- Job: keeps the outer race of a spherical bearing in the eye of a basket hanger on a centrifuge.
- The hanger is 50 mm thick. Its 120 mm bore is 47.5 mm deep from the outer face and ends in a thin lip.
- The race, 120 mm in diameter and 45 mm wide, rests on that lip.
- Four M6 threads, 15 mm deep, on a 140 mm circle in the hanger's outer face, the first at 45°.
- A fork cheek stands 14 mm from that face, and the hanger may shift 2 mm toward it.
- A 90 mm collar on the pin's axis passes through the middle and tilts slightly with the ball.
- Sideways forces on the basket are small beside its radial pull, which the hanger's bore takes.
- Six needed each year.

The race lies 2.5 mm below the hanger's face, so the retainer needs a spigot of just that length. I turn it from C45: a spigot 119.8 mm across and 2.5 mm long under a flange 156 mm across and 5 mm thick. The spigot centres the ring in the bore and meets the race as the flange meets the hanger.

The 110 mm bore leaves a ring about 4 mm wide, inside its chamfers, over the race's edge, and 10 mm of clearance round the collar for tilting.

Thickness is limited by the fork. With 3.3 mm button heads on the 5 mm flange, the stack stands 8.3 mm off the hanger. That leaves 5.7 mm to the cheek, or 3.7 mm when the hanger has shifted. Four 6.6 mm holes take the M6 screws.

The part in CadQuery (millimetres):

```python
"""Race retainer."""

import cadquery as cq

CLEAR = {3: 3.4, 4: 4.5, 5: 5.5, 6: 6.6, 8: 9, 10: 11, 12: 13.5, 16: 17.5, 20: 22, 24: 26, 30: 33}
PIVOT_BEARING = (80, 120, 55, 45)  # spherical plain bearing GE 80
HANGER_T = 50
HANGER_LIP = 110
PIVOT_SEAT_DEPTH = (HANGER_T + PIVOT_BEARING[3]) / 2
RETAINER_T = 5
RETAINER_SPIGOT = PIVOT_SEAT_DEPTH - PIVOT_BEARING[3]

# flange
part = (
    cq.Workplane("XY")
    .circle(156 / 2)
    .extrude(RETAINER_T)
    .faces(">Z").edges().chamfer(1)
    .faces("<Z").edges().chamfer(0.5)
)

# spigot
part = part.union(
    cq.Workplane("XY")
    .circle((PIVOT_BEARING[1] - 0.2) / 2)
    .extrude(-RETAINER_SPIGOT)
    .faces("<Z").edges().chamfer(0.5)
)

# bore, chamfered at both ends
part = (
    part.faces(">Z").workplane(origin=(0, 0, RETAINER_T))
    .hole(HANGER_LIP)
    .faces("<Z or >Z").edges(cq.selectors.RadiusNthSelector(0)).chamfer(0.5)
)

# screw holes
result = (
    part.faces(">Z").workplane(origin=(0, 0, RETAINER_T))
    .polarArray(140 / 2, 45, 360, 4)
    .hole(CLEAR[6])
)
```
